Screw heads and thin leads lie on the outside of a camera support arm under a drone's nose, and this piece keeps rain and fingers off them. From the tilt axis, the arm is round with an 11 mm radius in front and runs aft to 22 mm, where it spans from 5 mm below the axis to 14 mm above. Three screw heads, 3.2 mm across and 1.3 mm high, sit on a 7 mm radius. Leads 0.7 mm thick run from the axis to a hole 14.5 mm aft and 3 mm up. A 2.8 mm wide slot through the 2 mm thick arm runs from the axis out to its front edge, and must be shut there. The piece comes off for service and carries no load beyond the airflow at 17 m/s. Build 1,500 a year.

It is a lid in the open air and sun, so I mould it in ASA. Its outline is the arm's own, so the edges run flush.

The inside is 1.6 mm deep, which clears the 1.3 mm screw heads by 0.3 mm and leaves room for the leads. A 1.2 mm roof brings the height to 2.8 mm. The rim is 1.3 mm wide, enough for a line of transfer tape that peels off for service. A 0.5 mm chamfer breaks the outer edge.

The open slot is the one special demand. A tongue on the rim, 2.5 mm wide and 1.2 mm thick, reaches 1.8 mm into it. It fills the mouth with 0.15 mm of play each side and stops 0.2 mm short of the arm's inner face, so nothing sticks out toward the motor. Its outer side follows the 11 mm radius.

CAD program (OpenSCAD, mm):

```openscad
// Left yoke cap. A tongue on its rim shuts the mouth of the leads' slot.
//
// Drawn flat: the origin is where the tilt axis meets the arm's outer face; x is aft, y is up and z points out of the arm.

$fn = 96;

BARREL_D = 22;
WIRE_SLOT = 2.8;
ARM_T = 2;
YOKE_Y = 30;
YOKE_LOW = -5;
YOKE_TOP = 14;
CAP_H = 2.8;
CAP_WALL = 1.2;
YOKE_BEND = 8;
CHAMFER = 0.5;
eps = 0.01;

r = BARREL_D / 2;
end = YOKE_Y - YOKE_BEND;

// Angle of the tangent point on the barrel's circle, for a line from (end - 4, z)
function tangent(z) = atan2(z, end - 4) + sign(z) * acos(r / norm([end - 4, z]));

low = tangent(YOKE_LOW);
high = tangent(YOKE_TOP);

// Round at the tilt axis, with the lower tangent carried on to the rear end
module arm_body() {
    arc = [for (k = [0 : $fn]) let (a = high + (360 + low - high) * k / $fn) r * [cos(a), sin(a)]];
    polygon(concat(arc, [
        [end, YOKE_LOW + 4 * tan(low + 90)],
        [end, YOKE_TOP],
        [end - 4, YOKE_TOP]
    ]));
}

// The level lower edge at the rear end
module arm_foot() {
    translate([0, YOKE_LOW]) square([end, -YOKE_LOW]);
}

// The arm's flat side, as (x, y): round at the tilt axis, rising toward its rear end.
module yoke_side(grow = 0) {
    offset(delta = grow) {
        arm_body();
        arm_foot();
    }
}

// A convex plate with its top edges chamfered
module plate() {
    hull() {
        linear_extrude(CAP_H - CHAMFER) children();
        linear_extrude(CAP_H) offset(delta = -CHAMFER) children();
    }
}

// A shallow lid over an arm's screws and wires.
module yoke_cap() {
    difference() {
        union() {
            plate() arm_body();
            plate() arm_foot();
        }
        translate([0, 0, -eps])
            linear_extrude(CAP_H - CAP_WALL + eps) yoke_side(-CAP_WALL - 0.1);
    }
}

module tongue() {
    translate([0, 0, 0.2 - ARM_T])
        linear_extrude(ARM_T - 0.2 + eps)
            intersection() {
                translate([-r, 0]) square([2 * CAP_WALL, WIRE_SLOT - 0.3], center = true);
                arm_body();
            }
}

union() {
    yoke_cap();
    tongue();
}
```
